At each end of a robot's drive rod, a fork holds a pivot with two 695 bearings (5 × 13 × 4 mm) side by side. A pin fixed in one ear carries them. We need the part that supports the pin's free end in the other ear and lets the bearings be clamped.

Measured from the middle of the fork, toward this ear: the bearings end at 4 mm, and the ear runs from 5.2 to 8 mm with a 7 mm reamed hole. The pin is 5 mm thick, ends at 5.6 mm and has an M3 thread in its end. The bearing's inner ring is 7.5 mm across at its face, and the outer ring begins at 8 mm.

Up to 210 N acts on this ear, in either direction. The fork's width varies a little, and clamping must not bend its ears. 3,000 a year.

The ears must not be squeezed, so the bush slides in its hole. It is 6.99 mm across in the 7 mm ear, and the screw pulls it straight onto the bearing's inner ring whatever the fork's width. At that diameter it touches the inner ring only.

It is 4 mm long, from the bearing to the ear's outer face. The inner 2 mm is bored to 5 mm and takes the pin's end. The pin reaches 1.6 mm into it, so 0.4 mm stays free. Each bearing's inner ring may be up to 0.12 mm narrower than 4 mm, the two together 0.24 mm, and the bush must follow them. A bore 1.8 mm deep would leave only 0.2 mm, and the bush could bottom on the pin 0.04 mm short of clamping the rings. The rest of the bore is 3.4 mm, which leaves a face for the screw's head.

Between the chamfers 1.2 mm of the pin's end bears, so the 210 N press on it with 210 / (5 × 1.2) = 35 MPa and reverse with every move. I therefore use C45 steel, turned from bar and blackened.

The part in FreeCAD (millimetres):

```python
"""Eye bush."""

import FreeCAD as App
import Part
from FreeCAD import Vector

CLEAR = {2: 2.4, 2.5: 2.9, 3: 3.4, 4: 4.5, 5: 5.5, 8: 9}  # ISO 273
BEARINGS = {684: (4, 9, 4), 695: (5, 13, 4), 688: (8, 16, 5), 6900: (10, 22, 6), 6801: (12, 21, 5), 6803: (17, 26, 5), 6005: (25, 47, 12)}
SLIP = 0.01
ROD_HALF = 8
ROD_SEAT = 7
ROD_PILOT = 2  # 0.4 deeper than the pin reaches: the two inner rings may be 0.24 too narrow


def spin(points):
    """Revolves a half section of (diameter, height) points about z."""
    section = [Vector(d / 2, 0, z) for d, z in points]
    face = Part.Face(Part.makePolygon(section + section[:1]))
    return face.revolve(Vector(0, 0, 0), Vector(0, 0, 1), 360)


def make_eye_bush():
    """Slides in the rod's left ear and carries the pin's tip. Height 0 is the middle of the fork, and this ear lies toward -z."""
    seat, _, width = BEARINGS[695]
    outer = ROD_SEAT - SLIP
    lead = 0.2
    return spin([
        (CLEAR[3], -ROD_HALF),
        (outer - 2 * lead, -ROD_HALF),
        (outer, -ROD_HALF + lead),
        (outer, -width - lead),
        (outer - 2 * lead, -width),
        (seat + 2 * lead, -width),
        (seat, -width - lead),
        (seat, -width - ROD_PILOT),
        (CLEAR[3], -width - ROD_PILOT),
    ])


result = make_eye_bush()
Part.show(result)
```
